- Covers the two propeller screws in the middle of a drone's rotor cap, keeps dirt out of their sockets, and leaves a flush face.
- It sits in a 26.6 mm bore, 4.4 mm deep, with a 0.5 mm chamfer at its mouth. It rests on a ledge that is open inside 22 mm. The screw heads end 0.15 mm below the ledge.
- The space under it is vented.
- It spins at up to 7,070 rpm and must not unbalance the rotor or work loose, also in a 20 g landing.
- The pilot takes it out with a pick to change a propeller, and pushes it back by hand.
- Outdoors. Four per aircraft, 240 a year.

It must hold without a thread, come out with a pick and run true. A fully round part, turned from 6061 bar in one chucking, is balanced by its shape; anodising protects it.

The body is 26.4 mm across, so it centres within 0.1 mm. Its hold comes from a bought O-ring, 25 x 1 mm, in a groove 25 mm across and 1.5 wide. Between groove and bore there is 0.8 mm for the 1 mm cord, a squeeze of a fifth. The plug weighs about 6 g, so a 20 g landing loads it with about 1.2 N, and an upright one presses it onto its ledge.

The underside is flat, as the screw heads leave no room for a boss. At 4.4 mm high the top lies flush.

For removal, the top lip is only 25.8 mm across. With the bore's chamfer, that lets a pick in beside it. Below the lip a groove, 0.8 wide and 0.9 deep, gives the pick something to lift.

The model, in CadQuery:

```python
"""Cap plug."""

import cadquery as cq

CAP_BORE = 26.6
PLUG_H, PLUG_PLAY, PLUG_LAND, RING_BORE, RING_GROOVE = 4.4, 0.2, 0.7, 25, 1.5
LIP_D, LIP_T, PRY_D, PRY_W = 25.8, 0.7, 24, 0.8  # a pick lifts the plug by the groove under its lip

r, high, lip = (CAP_BORE - PLUG_PLAY) / 2, PLUG_LAND + RING_GROOVE, PLUG_H - LIP_T
plug = (
    cq.Workplane("XZ")
    .polyline([(0, 0), (r - 0.3, 0), (r, 0.3), (r, PLUG_LAND), (RING_BORE / 2, PLUG_LAND), (RING_BORE / 2, high), (r, high), (r, lip - PRY_W), (PRY_D / 2, lip - PRY_W), (PRY_D / 2, lip),
               (LIP_D / 2, lip), (LIP_D / 2, PLUG_H - 0.2), (LIP_D / 2 - 0.2, PLUG_H), (0, PLUG_H)])
    .close()
    .revolve(360, (0, 0), (0, 1))
)

result = plug
```
